Each large joint of a therapy robot has a plastic cap over its electronics, and the seam has to keep out disinfectant when staff wipe the arm down every day. I'd like a visible orange ring there.

The cap lands on a hard stop, so the groove is always 4.5 high. It is open to the outside. On the inside it is backed by the cap's lip, 106.9 across at most, and the housing is 110 across. Three screws on a 98 circle pull the cap down. It comes off for repairs and goes back on with the same ring. The inside gets to about 50 °C. We need 600 a year.

A plain rectangular ring fills this groove, so it needs no mould: I cut it from orange silicone tube, 110 outside and 107 inside. Silicone stands the warmth and the disinfectant, and springs back when the cap is refitted.

The one size to choose is the height. At 5.3 mm in a 4.5 mm groove it is squeezed by 0.8, or 15%. The cap's hard stop sets that squeeze, however firmly the screws are turned. The wall is 1.5 thick and could buckle inward under the squeeze, but the cap's lip stands right behind it.

The model, in CadQuery:

```python
"""Large cap ring. The orange seal between housing and cap, squeezed by 15%."""

import cadquery as cq

RING_T = 1.5
RING_SQUEEZE = 0.8  # of the seal under a cap

d = 110
ring_h = 4.5
bore = d - 2 * RING_T
low = -RING_SQUEEZE / 2
high = ring_h + RING_SQUEEZE / 2

result = (
    cq.Workplane("XY", origin=(0, 0, low))
    .circle(d / 2)
    .circle(bore / 2)
    .extrude(high - low)
)
```
